Each end of a three-cell battery in a toy needs a contact that leads the current to a soldered 28 AWG wire. At one end the contact carries a soldered coil spring; at the other it is pressed by one. Both springs have a 5.5 mm outside and 4.5 mm inside diameter and push with 6.5 N. The contact lies on a plastic tray up to 1.8 mm thick. Measured from the spring's axis, a 2 mm peg stands 5.8 mm to one side, and a slot of 1.4 × 3.4 mm goes through the tray 5.05 mm to the other; the wire waits underneath. A 6 mm hot tool must reach the peg beside the spring. The current is 0.35 A, with peaks of 0.65 A, and one shape should serve both ends: 100,000 a year.

One stamping does both jobs because a raised pip suits either end: it centres a spring soldered round it, or gives a pressed spring a definite seat. The pip is 0.7 mm high and 4.3 mm across at its foot, just inside the spring's 4.5 mm bore.

The body is a 6 mm wide strip with round ends, 0.3 mm thick. A 2.2 mm hole fits the peg, whose end is melted over to hold the contact. At 5.8 mm from the pip, the 3 mm radius of the hot tool just clears the spring's 2.75 mm.

On the other side, a 3 mm tag bends down through the slot. Its 1.2 mm solder hole lies 4.2 mm below the strip, clear of the tray's underside, so the iron stays off the plastic. The mild steel is nickel-plated, which keeps it from rusting and lets it take solder.

CAD program (CadQuery, mm):

```python
"""End terminal. Carries the first spring, or meets the last; its solder tag goes down through the tray."""

import cadquery as cq

STRIP, STRIP_BEND = 0.3, 0.5  # thickness and inner bend radius of all stampings
SOLDER_HOLE_R, SOLDER_HOLE_BACK = 0.6, 1.8
CONTACT_W, CONTACT_HOLE_R, PIP_R, PIP_H = 6, 1.1, 1.45, 0.7  # the pip centres the soldered spring, or seats the pressed one
TERMINAL_PEG = 5.8
TAG_W, TAG_ROOT, TAG_L = 3, 4.4, 5.5


def bent_tab(root, width, radius, length):
    """A strip that leaves the plane z = 0..STRIP at x = root, bends down, and has a solder hole near its end."""
    inner, outer = root + radius, root + radius + STRIP
    end = -radius - length
    return (
        cq.Workplane("XZ")
        .lineTo(0, STRIP)
        .lineTo(root, STRIP)
        .tangentArcPoint((outer, -radius), relative=False)
        .lineTo(outer, end)
        .lineTo(inner, end)
        .lineTo(inner, -radius)
        .tangentArcPoint((root, 0), relative=False)
        .close()
        .extrude(width / 2, both=True)
        .edges("|X and <Z")
        .fillet(1)
        .faces(">X")
        .workplane(origin=(0, 0, end + SOLDER_HOLE_BACK))
        .hole(2 * SOLDER_HOLE_R)
    )


def pip(strip):
    """The strip with a round pip embossed at the origin."""
    cone = cq.Workplane(obj=cq.Solid.makeCone(PIP_R + PIP_H, PIP_R, PIP_H))
    return strip.union(cone.translate((0, 0, STRIP))).cut(cone)


terminal = (
    cq.Workplane("XY")
    .center(-TERMINAL_PEG / 2, 0)
    .slot2D(TERMINAL_PEG + CONTACT_W, CONTACT_W)
    .extrude(STRIP)
    .cut(cq.Workplane("XY").center(-TERMINAL_PEG, 0).circle(CONTACT_HOLE_R).extrude(STRIP))
    .union(bent_tab(TAG_ROOT, TAG_W, STRIP_BEND, TAG_L))
)

result = pip(terminal)
```
